- Fills the open space under the overhanging end of a robot's bridge, so that a hand does not slip in beside the moving carriage.
- Datum: midway between two M4 threads, 30 mm apart, in the carriage's outer side; y along the travel, z up.
- The bridge's underside is 20 mm above the datum. The front beam spans y = −95 to −55 and stands out 59 mm from the carriage's side.
- Fixed clamps on the frame pass 35.5 mm below the datum and reach 21 mm out. Nothing may touch them.
- It travels at 1 m/s, and an end absorber can stop it within 8 mm, at about 63 m/s². A hand may push on it.
- One per robot, 12 a year, in a fenced area.

I make the guard a printed PA12 block, since a mould for 12 a year would never pay. It is 130 mm long, from y = −90 to 40, and 29 mm high. Its top stays 1 mm below the bridge, and its outer face, 40 mm from the carriage, remains within the beam's overhang.

The front part is a shell with 3 mm walls, open toward the carriage. The rear part is solid around the screws. A 3 mm pad sets the body off the carriage's side. Deep counterbores leave 8 mm under the M4 heads, so ordinary 16 mm screws reach 8 mm into the carriage.

The underside clears the fixed clamps by 25.5 mm, since a finger needs 25 mm (ISO 13854). A guard 34 mm high would leave 20.5 mm, which is safe for the machine but 4.5 mm too little for a finger. At 29 mm it still covers the carriage's side. A whole hand needs more room than that, so this guard still relies on the fence while the robot runs.

The model, in CadQuery:

```python
"""End guard. Covers the gap under the bridge's right end. The origin is on the carriage's side, between the screws; x runs along the travel (the brief's y), y up (the brief's z) and z out from the carriage."""

import cadquery as cq

CLEAR = {2.5: 2.9, 3: 3.4, 4: 4.5, 5: 5.5, 6: 6.6}
CAP_HEAD = {2.5: (4.5, 2), 3: (5.5, 2.5), 4: (7, 3), 5: (8.5, 4), 6: (10, 5)}  # ISO 4762: head, key


def row(count, pitch, middle=0):
    return [middle + (k - (count - 1) / 2) * pitch for k in range(count)]


SIDE_SCREWS = row(2, 30)


def slab(spot, w, h, r, depth):
    return (
        cq.Workplane("XY", origin=spot)
        .box(w, h, depth, centered=(True, True, False))
        .edges("|Z")
        .fillet(r)
    )


guard = (
    slab((-25, 4.5, 3), 130, 29, 4, 37)  # its underside leaves a finger's room over the fixed clamps
    .cut(slab((-55, 4.5, 3), 64, 23, 2, 34))
    .union(cq.Workplane("XY").box(46, 14, 3, centered=(True, True, False)))
    .copyWorkplane(cq.Workplane("XY", origin=(0, 0, 40)))
    .pushPoints([(x, 0) for x in SIDE_SCREWS])
    .cboreHole(CLEAR[4], CAP_HEAD[4][0] + 1, 32)
)

result = guard
```
